- Inside a strain wave gear's cup, clamps the cup's boss to a torque sensor and carries the seal that keeps grease from the motor.
- Datum: inner face of the boss; distances run into the cup.
- Boss: 40 mm across, bore 27, 3 mm thick. Beyond 40 its thin diaphragm flexes and must not be touched.
- Twelve M4 screws of class 12.9, on a 33 mm circle, come through sensor and boss and reach 4.8 mm in. Each pulls with 4.8 kN.
- Motor shaft: 25 mm, turning at up to 4,000 rpm. Lip seal: 25 x 32 x 4.
- The wave generator turns from 21.5 mm on.
- The joint's peak torque, 220 N m, is held by this clamp's friction. A diamond-coated friction shim, 0.2 mm thick, lies between boss and sensor.
- 60 a year, running in grease.

The screws reach only 4.8 mm in, 1.2 diameters. That is enough for class 12.9 screws in steel but short in aluminium, so I turn the plate from 42CrMo4 and blacken it.

It is 40 mm across, the same as the boss, so it presses nearly the whole boss and stays off the diaphragm. A spigot 2 mm high fits the boss's bore with 0.04 mm of play and centres both plate and seal.

The thickness adds up from its jobs: 4 mm for the seal's recess, 6.5 mm of thread and 2.1 mm of run-out for the tap, with 1.4 mm left between the two. That makes 14 mm, and 7.5 mm of room stays before the wave generator. The 25.5 mm bore clears the shaft.

The twelve screws press with 57.6 kN at a radius of 16.5 mm, so 220 N m needs a friction coefficient of 0.23. Greasy metal gives 0.15 at best and would slip; the diamond-coated shim gives about 0.5, which holds twice the torque.

CAD program (FreeCAD, mm):

```python
"""Large cup plate. z runs from the joint's output face toward the motor: the boss's inner face lies at z = 65, and the plate reaches from there into the cup, down to z = 51."""

import math
import FreeCAD as App
import Part
from FreeCAD import Vector

PITCH = {2: 0.4, 2.5: 0.45, 3: 0.5, 4: 0.7, 5: 0.8, 6: 1.0, 8: 1.25, 10: 0.75, 12: 0.5, 15: 0.5, 20: 0.75, 32: 1.5}  # from 10 on they are fine
TAP_DRILL = {2: 1.6, 2.5: 2.05, 3: 2.5, 4: 3.3, 5: 4.2, 6: 5.0, 8: 6.8, 10: 9.2, 12: 11.5, 15: 14.5, 20: 19.25, 32: 30.5}
SLIP = 0.04
LEAD = 0.4  # lead-in chamfer


def spaced(count, first=0):
    return tuple(first + 360 * k / count for k in range(count))


CUP_BOLTS = spaced(12, 15)
SPIGOT = 2
CUP_BOSS = 3
CUP_PLATE = 14
SEAL = 4

z_cup = 68
boss = 40
cup_circle = 33
cup_screw = 4
seal = 32
bearing = (25, 37, 7)
cup_bore = bearing[0] + 2


def section(corners):
    """A turned section from corners (diameter, z) or (diameter, z, chamfer), as points in the XZ plane."""
    points, out = [Vector(c[0] / 2, 0, c[1]) for c in corners], []
    for k, (corner, p) in enumerate(zip(corners, points)):
        neighbours = (points[k - 1], points[(k + 1) % len(points)])
        out += [p + (q - p).normalize() * corner[2] for q in neighbours] if len(corner) > 2 else [p]
    return out


def turned(corners):
    points = section(corners)
    face = Part.Face(Part.makePolygon(points + points[:1]))
    return face.revolve(Vector(0, 0, 0), Vector(0, 0, 1), 360)


def circle_of(diameter, angles):
    return [(diameter / 2 * math.cos(math.radians(a)), diameter / 2 * math.sin(math.radians(a))) for a in angles]


def cup_plate():
    """Clamps the flexspline's boss to the sensor, clear of its diaphragm, and holds the gear's shaft seal."""
    back, bore = z_cup - CUP_BOSS, bearing[0] + 0.5
    front = back - CUP_PLATE
    plate = turned([(seal, front, LEAD), (boss, front, LEAD), (boss, back, LEAD), (cup_bore - SLIP, back), (cup_bore - SLIP, back + SPIGOT, 0.3),
                    (bore, back + SPIGOT), (bore, front + SEAL), (seal, front + SEAL)])

    depth, down = 6.5, Vector(0, 0, -1)
    cutters = []
    for x, y in circle_of(cup_circle, CUP_BOLTS):
        entry = Vector(x, y, back)
        cutters.append(Part.makeCylinder(cup_screw / 2, depth, entry, down))
        cutters.append(Part.makeCylinder(TAP_DRILL[cup_screw] / 2, depth + 3 * PITCH[cup_screw], entry, down))
    return plate.cut(cutters)


result = cup_plate()
Part.show(result)
```
